Two of these halves, identical and facing each other, form a hand-closed ring that wedges two vacuum flanges together; 100,000 are needed a year. Measure from the bore's centre, with "behind" meaning away from the other half. The flanges' axis lies 0.19 mm in front; their rims are 30 mm in diameter and 9.9 mm across, with backs sloped at 15 degrees and necks of 20 mm. Hardened 3 m6 x 16 pins sit 6.7 mm behind, one 25.5 mm to the hinge side and one 25 mm to the closing side. The hinge pin carries a link 2.5 mm thick with ends of 4.5 mm radius. The other carries a bolt with a 5 mm shank and a ball-shaped eye 8 mm across, flattened to 5.2 mm thick. On the opposite half that bolt passes through, and its 10 mm washer bears 12.4 mm behind and must not slip off when slack. Bolt and link each pull 2 kN. Bakes reach 150 °C.

At 100,000 a year, a groove and two slots that all open toward the joint face suit a die that pulls that way. Die-cast A380 gives them without milling.

The groove follows the flanges' cone for 65 degrees each side of the crown, then runs out on flats that keep over 6 degrees of draft. Its root, 32 mm in diameter, clears the rims by 1 mm and leaves 4.75 mm of back wall. The lips are 2.1 mm thick at the bore.

The slots are 2.8 and 5.5 mm wide at the outer face and widen inward at 2 degrees a side. Only the pin holes are machined, reamed to 2.98 mm through both cheeks for a press fit. At the bolt the pin bears on 2 x 4.7 x 3 mm, at 71 MPa.

A 0.9 mm lip at the lug's tip retains the washer. The weak spot is the groove: its corners are expected to pass the alloy's 160 MPa yield at full load and bed in once.

The part in build123d (millimetres):

```python
"""Clamp half."""

from math import radians, tan
from build123d import *

BORE = 22
FLANGE_D = 30
STACK = 9.9  # two rims and the web of the centering ring
GROOVE_W = 9.8  # at the crown, on the flanges' outside diameter
FLANK = 15  # degrees, as the backs of the flanges
ROOT_D = 32
ROOT_R = 1.2
SEAT_ARC = 65  # degrees of cone each side of the crown; beyond it the flanks run out on their tangents
SEAT_X = (GROOVE_W - STACK) / 2 / tan(radians(FLANK))  # axis of the cone, and of the flanges when they bear all along it
RING_D = 41.5
THICK = 16.5  # at the joint face
GAP = 1.6  # between the halves when their bore is round
JOINT_X = GAP / 2
JOINT_FACE = Plane.YZ.offset(JOINT_X)
BACK_X = 12.4  # outer face of ear and lug
EAR_Y = 30.5
LUG_Y = -31.8
EAR_R = 5.5
BLEND_R = 5  # ring to ear and lug
LIP_H = 0.9  # keeps the washer on the fork
LIP_W = 1.3
LIP_R = 0.6
LIP_ROOT_R = 0.15
MOUTH_R = 1.5  # leads the bore over the flanges at the lug
CORNER_R = 0.8
EDGE_R = 0.5
DRAFT = 1  # outer faces
SLOT_DRAFT = 2
PIN_X = 6.7
CHEEK_Z = THICK / 2 - (PIN_X - JOINT_X) * tan(radians(DRAFT))  # the flat faces at the pins
HINGE_Y = 25.5
PIVOT_Y = -25
SLOT_FLOOR = 20.8  # of both slots, from the centre
LINK_SLOT = 2.8  # at the outer face
BOLT_SLOT = 5.5  # at the outer face
FORK_R = 1.5  # corners of the fork's floor
PIN_SEAT = 2.98  # reamed H7 through both cheeks: 0.012 to 0.028 tight
SEAT_MOUTH = 3.3  # countersunk in both faces


def rise(run, angle):
    return run * tan(radians(angle))


def corners(sketch, *points):
    """The sketch's corner nearest to each point."""
    return [sketch.vertices().sort_by_distance(point)[0] for point in points]


def make_half_body():
    """The outside of a half, drafted away from the joint face."""
    lip_x = BACK_X + LIP_H
    ear = (BACK_X, EAR_Y - rise(BACK_X - JOINT_X, DRAFT))
    tip = (lip_x, LUG_Y + rise(lip_x - JOINT_X, DRAFT))
    root = (BACK_X, tip[1] + LIP_W)
    lip = (lip_x, root[1] - rise(LIP_H, SLOT_DRAFT))
    with BuildPart() as body:
        with BuildSketch() as outline:
            Circle(RING_D / 2)
            split(bisect_by=JOINT_FACE)
            Polygon((JOINT_X, LUG_Y), tip, lip, root, ear, (JOINT_X, EAR_Y), align=None)
            fillet(corners(outline, (BACK_X, RING_D / 2), (BACK_X, -RING_D / 2)), BLEND_R)
            fillet(corners(outline, ear), EAR_R)
            fillet(corners(outline, tip, lip), LIP_R)
            fillet(corners(outline, root), LIP_ROOT_R)
        extrude(amount=THICK, both=True)
        with BuildSketch(Plane.ZX):  # draft of the two flat faces
            with Locations((0, JOINT_X)):
                Trapezoid(THICK, RING_D, 90 - DRAFT, align=(Align.CENTER, Align.MIN))
        extrude(amount=RING_D, both=True, mode=Mode.INTERSECT)
        faces = body.faces().sort_by(Axis.Z)
        fillet([e for e in faces[0].edges() + faces[-1].edges() if e.center().X > GAP], EDGE_R)
    return body.part


def make_groove():
    """The KF16 clamp groove: the flanges' own cone, and flat lead-ins that take the flanges on an unsqueezed O-ring."""
    inner, outer = BORE / 4, RING_D / 2
    wide, narrow = (STACK / 2 + rise(FLANGE_D / 2 - r, FLANK) for r in (inner, outer))
    axis = Axis((SEAT_X, 0, 0), (0, 0, 1))
    with BuildPart() as groove:
        with BuildSketch(Plane.XZ) as section:
            with Locations((SEAT_X, 0)):
                Polygon((inner, -wide), (outer, -narrow), (outer, narrow), (inner, wide), align=None)
        revolve(axis=axis, revolution_arc=SEAT_ARC)
        extrude(section.sketch.rotate(axis, SEAT_ARC), amount=-outer)
        mirror(about=Plane.XZ)
        Cylinder(ROOT_D / 2, THICK, rotation=(0, 0, 180), mode=Mode.INTERSECT)
        fillet(groove.faces().filter_by(GeomType.CYLINDER).edges().filter_by(Axis.Z, reverse=True), ROOT_R)
    return groove.part


def make_slot(width, radius):
    """The room between two cheeks, which widens toward the joint face."""
    with BuildPart() as slot:
        with Locations((0, SLOT_FLOOR)):
            Box(RING_D / 2, RING_D / 2, width, align=(Align.MIN, Align.MIN, Align.CENTER))
        draft(slot.faces().filter_by(Axis.X, reverse=True), Plane.YZ.offset(BACK_X), SLOT_DRAFT)
        fillet(slot.edges().group_by(Axis.X)[1], radius)
    return slot.part


def make_half_casting():
    """A half as it leaves the die."""
    with BuildPart() as half:
        add(make_half_body())
        with BuildSketch() as inner:  # bore, and the rounded corners of the joint face
            with Locations((JOINT_X, LUG_Y)):
                Rectangle(RING_D, EAR_Y - LUG_Y, align=Align.MIN)
            Circle(BORE / 2, mode=Mode.SUBTRACT)
            fillet(corners(inner, (JOINT_X, EAR_Y)), EAR_R)
            fillet(corners(inner, (JOINT_X, -BORE / 2)), MOUTH_R)
            fillet(corners(inner, (JOINT_X, BORE / 2), (JOINT_X, LUG_Y)), CORNER_R)
        extrude(amount=THICK, both=True, mode=Mode.INTERSECT)
        add(make_groove(), mode=Mode.SUBTRACT)
        add(make_slot(LINK_SLOT, CORNER_R), mode=Mode.SUBTRACT)
        add(make_slot(BOLT_SLOT, FORK_R), rotation=(180, 0, 0), mode=Mode.SUBTRACT)
    return half.part


with BuildPart() as half:
    add(make_half_casting())
    with Locations((PIN_X, HINGE_Y), (PIN_X, PIVOT_Y)):
        with Locations(Pos(Z=CHEEK_Z), Rot(X=180) * Pos(Z=CHEEK_Z)):
            CounterSinkHole(PIN_SEAT / 2, SEAT_MOUTH / 2, counter_sink_angle=90)

result = half.part
```
